200,000 a year: the contact through which a floor robot takes its charge, 19 V at 0.6 A, from a sprung pin in its dock.

Datum is the underside of the robot's floor, at the centre of the contact. The floor is ABS, 2.5 mm thick, and you may pierce it. Under it lies a 2 mm cover with an opening of 17 mm across and 20.4 mm fore and aft; nothing may stand out below that cover. Over the floor there is 5 mm of free height, and a lead from the main board is soldered on there.

The pin lands up to 6 mm off centre in any direction and rubs a little each time, once or twice a day for years. The floor gets damp from mopping. The part should need no separate fasteners, and it mustn't come loose when the pin pushes.

The pin pushes upward, so the contact only needs to lie flat against the floor and be kept from dropping. A plate of 15 mm across and 18.8 mm over its bends covers the 6 mm of aim error and fits the opening. At 0.4 mm thick it stays 1.6 mm inside the cover.

Two tabs, 5 mm wide, go up through slots in the floor and are folded inward on top, about 3 mm each. They hold the plate without screws, and each is a place to solder the lead. ABS softens near 100 °C, well below the heat of soldering, so the lead goes on before its tab is folded: on the outer face, within 2 mm of the tip, which then stands 3.1 mm above the floor.

Brass C260 bends well to the inside radius of 0.4 mm, conducts and takes solder. Nickel keeps the face from tarnishing under damp and rubbing. The plate is stamped and plated with its tabs upright; they are folded once it sits in the floor. The plate's corners are rounded by 1 mm.

The part in CadQuery (millimetres):

```python
"""Charging plate. Its tabs pass through the floor and are folded over on top."""

import math
import cadquery as cq
from cadquery.selectors import NearestToPointSelector

WALL = 2.5
CONTACT = (15, 18)
CONTACT_T = 0.4
CONTACT_TAB = 5
CONTACT_FOLD = 3

folded = True

t, leg = CONTACT_T, CONTACT[1] / 2
rise = WALL - t + math.pi / 2 * 1.5 * t + CONTACT_FOLD - t

plate = (
    cq.Workplane("XY")
    .rect(CONTACT[0], CONTACT[1] - 2 * t - 1)
    .extrude(-t)
    .edges("|Z")
    .fillet(1)
)

if folded:
    inside = [(leg, WALL), (leg - CONTACT_FOLD, WALL), (leg - CONTACT_FOLD, WALL + t), (leg + t, WALL + t)]
else:
    inside = [(leg, rise), (leg + t, rise)]

tab = (
    cq.Workplane("YZ")
    .polyline([(leg - 2, 0), (leg, 0), *inside, (leg + t, -t), (leg - 2, -t)])
    .close()
    .extrude(CONTACT_TAB / 2, both=True)
    .edges(NearestToPointSelector((0, leg, 0)))
    .fillet(t)
    .edges(NearestToPointSelector((0, leg + t, -t)))
    .fillet(2 * t)
)
if folded:
    tab = (
        tab.edges(NearestToPointSelector((0, leg, WALL)))
        .fillet(t)
        .edges(NearestToPointSelector((0, leg + t, WALL + t)))
        .fillet(2 * t)
    )

# front, rear
plate = plate.union(tab).union(tab.mirror("XZ"))

result = plate
```
